Grease must stay in the needle bearings of a car's cross joint for life, and road water and grit must stay out; this part does both at the mouth of each bearing. It is carried by a steel case, 26.15 mm outside, 0.5 mm thick and 2.5 mm high, whose floor has a 21 mm hole and faces the needles. From the floor's needle side, a ground 20 mm journal passes through, with a root radius that starts at 2.2 mm and ends in a flat shoulder, 24 mm across, at 3.7 mm. The journal rocks up to 3 degrees each way, 100 times a second, and four seals a shaft make 200,000 a year.

Grease inside and dirt outside call for two lips, and the journal and its shoulder offer a face for each. I mould both in nitrile rubber, which stands grease, straight into the steel case, which is first coated with a bonding agent.

The inner lip is 19.5 mm across and presses on the journal by 0.25 mm all round. It lies 1.5 to 1.8 mm from the datum, on the ground cylinder and clear of the root radius. Rocking by 3 degrees at 100 Hz rubs it at about 0.3 m/s at most.

The outer lip reaches 3.95 mm, so the shoulder squeezes it by 0.25 mm. Its tip is 0.5 mm wide and ends just inside the shoulder's 24 mm edge.

Rubber also covers the case's rim, 0.6 mm thick. The mould parts at that rim and behind the inner lip.

The part in FreeCAD (millimetres):

```python
"""Cup seal. One lip runs on the journal, and a dust lip on its shoulder."""

import math

import FreeCAD as App
import Part
from FreeCAD import Vector

CUP_SPAN = 82
CUP_FLOOR = 2.5
THRUST_T = 1
JOURNAL_D = 20
SHOULDER_D = 24
SHOULDER_AT = 19.5
NEEDLE_D = 3
NEEDLE_L = 13.8
NEEDLE_PLAY = 0.05
NEEDLE_FLOAT = 0.25
CASE_T, CASE_BEND, CASE_H, CASE_HOLE, CASE_GRIP = 0.5, 0.5, 2.5, 21, 0.1  # the seal's steel case also stops the needles
SEAL_LIP_Z, SEAL_SQUEEZE = 1.5, 0.25
CASE_Z = CUP_FLOOR + THRUST_T + NEEDLE_L + 2 * NEEDLE_FLOAT
CUP_BORE = JOURNAL_D + 2 * NEEDLE_D + NEEDLE_PLAY
CUP_AT = CUP_SPAN / 2

wall, lip, top = (CUP_BORE + CASE_GRIP) / 2 - CASE_T, JOURNAL_D / 2 - SEAL_SQUEEZE, CUP_AT - SHOULDER_AT - CASE_Z + SEAL_SQUEEZE

# in the case
start = Vector(CASE_HOLE / 2, 0, CASE_T)
bend_start = Vector(wall - CASE_BEND, 0, CASE_T)
bend_mid = Vector(
    wall - CASE_BEND + CASE_BEND * math.sin(math.pi / 4),
    0,
    CASE_T + CASE_BEND - CASE_BEND * math.cos(math.pi / 4),
)
bend_end = Vector(wall, 0, CASE_T + CASE_BEND)

floor = Part.LineSegment(start, bend_start).toShape()
bend = Part.Arc(bend_start, bend_mid, bend_end).toShape()
outline = Part.makePolygon([
    bend_end,
    Vector(wall, 0, CASE_H),
    Vector(wall + CASE_T, 0, CASE_H),
    Vector(wall + CASE_T, 0, CASE_H + 0.6),
    # lips
    Vector(SHOULDER_D / 2 - 0.1, 0, top),
    Vector(SHOULDER_D / 2 - 0.6, 0, top),
    Vector(SHOULDER_D / 2 - 1.2, 0, CASE_H),
    Vector(lip, 0, SEAL_LIP_Z + 0.3),
    Vector(lip, 0, SEAL_LIP_Z),
    start,
])

profile = Part.Face(Part.Wire([floor, bend] + outline.Edges))
seal = profile.revolve(Vector(0, 0, 0), Vector(0, 0, 1), 360)

result = seal
Part.show(result)
```
